A motor's terminal box, open at the top and 210 x 228 mm over its rim, needs a closure that keeps coolant mist out, is earthed through its screws and comes off for wiring; 3,000 a year. With the opening's centre as datum, the box has eight M4 threads, at the corners (±99.5, ±108.5) and midway along each side, and a 2 mm rubber gasket lies on its rim, to be squeezed to 1.6 mm. Nothing inside rises above the rim, and a fitter may lean with 500 N at (90, 0).

I die cast it in A380: pockets, collars and a stiff raised shape all come from the tool, and the painted casting stands up to coolant.

The roof is 3 mm thick and rises to 10 mm, with a bevel from a 4 mm edge. The raised form stiffens it and sheds liquid.

At each screw a collar 6.5 mm in diameter stands 1.6 mm below the underside. It passes through the gasket and stops on the rim, so the squeeze is 20% at every screw. The 500 N acts 9.5 mm from the middle screw of one side; if that collar took it all, it would see 500 / 17.3 = 29 MPa.

The screw heads sit in open pockets, on seats 3.5 mm up, and stay below the top. The pockets run out through the edge, so they don't hold water. Toothed washers under the heads can bite through the paint for the earth path.

The part in build123d (millimetres):

```python
"""Lid."""

from build123d import *

BOX_L = 210
BOX_W = 228
BOX_WALL = 3
BOX_CORNER = 5
LID_H = 10
LID_EDGE = 4
LID_BEVEL = 9
LID_INSET = 5.5
LID_SEAT = 3.5
LID_SCREWS = [(i * (BOX_L / 2 - LID_INSET), j * (BOX_W / 2 - LID_INSET)) for i in (-1, 0, 1) for j in (-1, 0, 1) if i or j]
GASKET_GAP = 1.6
LID_STOP_D = 6.5
CLEAR = {3: 3.4, 4: 4.5, 5: 5.5, 6: 6.6}
DOWN = (Align.CENTER, Align.CENTER, Align.MAX)


def drafted(sketch, z, length, angle, radius=0):
    """The sketch drawn out from the height z; its walls lean in by the angle, and its foot may be rounded."""
    prisms = [Solid.extrude(Pos(0, 0, z) * face, (0, 0, length)) for face in sketch.faces()]
    prisms = [p.draft(p.faces().filter_by(Axis.Z, reverse=True), Plane((0, 0, z), z_dir=(0, 0, length)), angle) for p in prisms]
    return Part([p.fillet(radius, p.edges().group_by(Axis.Z)[0]) if radius else p for p in prisms])


def lid_lobes(radius):
    """A lobe round each lid screw, running out through the edge."""
    with BuildSketch() as lobes:
        for x, y in LID_SCREWS:
            with Locations((x + 5 * (x > 0) - 5 * (x < 0), y + 5 * (y > 0) - 5 * (y < 0))):
                RectangleRounded(2 * radius + 10 * (x != 0), 2 * radius + 10 * (y != 0), radius - 0.1)
    return lobes.sketch


def lid_outside():
    with BuildPart() as part:
        for z, inset, corner in ((0, 0.3, BOX_CORNER), (LID_EDGE, 0.45, BOX_CORNER), (LID_H, LID_BEVEL, 1)):
            with BuildSketch(Plane.XY.offset(z)):
                RectangleRounded(BOX_L - 2 * inset, BOX_W - 2 * inset, corner)
        loft(ruled=True)
        add(drafted(lid_lobes(5.2), LID_SEAT, LID_H, -3, 0.8), mode=Mode.SUBTRACT)
        with Locations(LID_SCREWS):
            Cylinder(LID_STOP_D / 2, GASKET_GAP, align=DOWN)
            Hole(CLEAR[4] / 2)
    return part.part


def lid_room():
    with BuildPart() as part:
        for z, inset in ((0, 4), (LID_H - BOX_WALL, LID_BEVEL + 1.5)):
            with BuildSketch(Plane.XY.offset(z)):
                RectangleRounded(BOX_L - 2 * inset, BOX_W - 2 * inset, 3)
        loft(ruled=True)
        add(drafted(lid_lobes(8), 0, LID_H, -5), mode=Mode.SUBTRACT)
    return part.part


with BuildPart() as part:
    add(lid_outside())
    add(lid_room(), mode=Mode.SUBTRACT)

result = part.part
```
